Inside a small drive box we need something to hold the power supply and main board above the motor. Datum is the output axis: x right, y rearward, z up. Five M4 pillars end at z -20, at x ±55 with y -126 and -50, and at x -55, y -171. The motor, 36 in diameter and centred on x 0, has its top at z -22.

The supply, 99 x 82 mm and 230 g, is centred on y -141, its long side across. It has M3 threads underneath at x ±37, 31 mm either side of its centre, and M3 x 4 screws may enter it by 2 mm and no more. The board, 96 x 54, is centred on y -71, with holes at x ±43.5 and ±22.5 from its centre; it needs 5 mm of air below. Mains wires come up on the right near y -166, low-voltage ones on the left near y -109. There is room 124 wide, from y -183 to -39. We need 500 a year.

A flat sheet does this, laser cut from 5052 with no bends. The motor passes 2 mm below, so nothing may hang under it there. The thickness comes from the supply: an M3 x 4 screw through 2 mm of sheet enters exactly the 2 mm allowed. That leaves nothing to spare: a screw 0.24 mm long in its tolerance and a sheet 0.1 mm thin put it 0.34 mm too deep into a mains supply. So each of these four screws has a 0.5 mm washer under its head, which brings the entry down to 1.5 mm, and 1.9 at worst. The heads then hang 2.9 mm below the sheet, but at x ±37, 15 mm outside the motor.

The plate is 120 wide and runs from y -182 to -42: the combined length of supply and board with 2 mm between them, and 2 mm more behind the board. The board stands on four 8 mm self-clinching standoffs in 4.22 mm holes, which need no nuts on the motor's side. They end flush underneath, so 6 mm of air is left below the board. If the plate ended with the board, the rear two would stand only 4.5 mm from its edge, where M3 clinch standoffs need about 6, so the edge would bulge and hold them less well. The 2 mm behind the board give them 6.5 mm, and still leave 3 mm free behind the plate. The four holes are 4.22 mm, +0.08 and no less, as a standoff's shank may measure 4.2.

Two edge notches, 20 long and 8 deep, let the wires up: mains on the right, low voltage on the left, so the two never share an opening. Their inner corners are rounded to 3 mm to take a rubber edge trim. With 2 mm free on each side, the shelf drops in from above.

The model, in OpenSCAD:

```openscad
/* Shelf. x and y are measured from the output axis; z 0 is the shelf's underside, which lies at z -20 from that axis. */

$fn = 96;
eps = 0.01;

CLEAR_3 = 3.4;
CLEAR_4 = 4.5;

POST_HOLE = 4.22; // +0.08 and no less: a clinch standoff's shank may measure 4.2
CHASSIS_HALF = 60;
SHELF_POSTS = [[55, -126], [-55, -126], [55, -50], [-55, -50], [-55, -171]];
SHELF_T = 2;
SHELF_FRONT = -182;
SHELF_REAR = -42; // 6.5 behind the rear clinch standoffs, which need about 6
SHELF_R = 3;
NOTCH_X = 52;
NOTCH_L = 20;
NOTCH_YS = [[1, -166], [-1, -109]]; // [side, y]: the mains leads come up on the right, the low-voltage leads on the left
NOTCH_R = 3;
NOTCH_MOUTH_R = 2;
SUPPLY_Y = -141;
SUPPLY_HOLES = [for (x = [-37, 37], y = [-31, 31]) [x, y]]; // for M3 x 4 screws, each with a 0.5 washer under its head: they may enter the supply by 2, no more
MAIN_Y = -71;
MAIN_POSTS = [for (x = [-43.5, 43.5], y = [-22.5, 22.5]) [x, y]];

module holes(points, d) {
    for (p = points)
        translate(p) circle(d = d);
}

// A notch in the right edge, centred on y 0, with rounded inner corners and a rounded mouth.
module notch() {
    hull() {
        for (end = [-1, 1])
            translate([NOTCH_X + NOTCH_R, end * (NOTCH_L / 2 - NOTCH_R)])
                circle(r = NOTCH_R);
        translate([NOTCH_X + NOTCH_R, -NOTCH_L / 2])
            square([CHASSIS_HALF - NOTCH_X - NOTCH_R + eps, NOTCH_L]);
    }
    for (end = [0, 1])
        mirror([0, end])
            difference() {
                translate([CHASSIS_HALF - NOTCH_MOUTH_R, NOTCH_L / 2 - eps])
                    square([NOTCH_MOUTH_R + eps, NOTCH_MOUTH_R + eps]);
                translate([CHASSIS_HALF - NOTCH_MOUTH_R, NOTCH_L / 2 + NOTCH_MOUTH_R])
                    circle(r = NOTCH_MOUTH_R);
            }
}

module outline() {
    difference() {
        offset(r = SHELF_R) offset(delta = -SHELF_R)
            translate([-CHASSIS_HALF, SHELF_FRONT])
                square([2 * CHASSIS_HALF, SHELF_REAR - SHELF_FRONT]);
        for (n = NOTCH_YS)
            translate([0, n[1]])
                mirror([n[0] < 0 ? 1 : 0, 0])
                    notch();
    }
}

module shelf() {
    linear_extrude(height = SHELF_T)
        difference() {
            outline();
            holes(SHELF_POSTS, CLEAR_4);
            translate([0, SUPPLY_Y]) holes(SUPPLY_HOLES, CLEAR_3);
            translate([0, MAIN_Y]) holes(MAIN_POSTS, POST_HOLE);
        }
}

shelf();
```
